An actuator lifts a robot's squeegee arm through a cross pin, 10 mm in diameter. The actuator's eye is 20 mm wide, on a 20 mm rod, and must stay in the middle between the arm's two painted steel plates, whose inner faces are 55 mm apart. Fill the gap on each side of the eye.

The pin doesn't sit still. It slides 20 mm to and fro in slots 10.2 wide in both plates while the squeegee follows the floor, and your part travels with it, rubbing along the plate. The 500 N lifting force goes through the pin, so only small side forces reach you. It gets wet with dirty water and is never greased. Two per machine makes 400 a year.

A plain sleeve does this, and since it rubs on painted steel without grease I turn it from acetal rod. It won't rust onto the pin or scrape the paint.

Each side has (55 - 20) / 2 = 17.5 mm of room. The sleeve is 17.2 long, so the stack keeps 0.6 mm of play in all and the pin can slide without binding. The bore of 10.2 slips over the pin.

The outside diameter is the free choice. It has to bridge the 10.2 mm slot with enough face on both sides not to tip in. At 18 mm it overlaps each edge of the slot by 3.9 mm and stays slimmer than the 20 mm eye beside it. One end has a small chamfer.

The model, in CadQuery:

```python
"""Arm spacer."""

import cadquery as cq

LUG_T = 6
RAM_EYE = 20
RAM_PIN = 10
SWIVEL_W = 40
ARM_Y = SWIVEL_W / 2 + LUG_T + 1.5

bore, d, length = RAM_PIN + 0.2, 18, ARM_Y - RAM_EYE / 2 - 0.3

result = (
    cq.Workplane("XY")
    .circle(d / 2)
    .extrude(length)
    .faces(">Z")
    .chamfer(0.5)
    .faces(">Z")
    .workplane()
    .hole(bore)
)
```
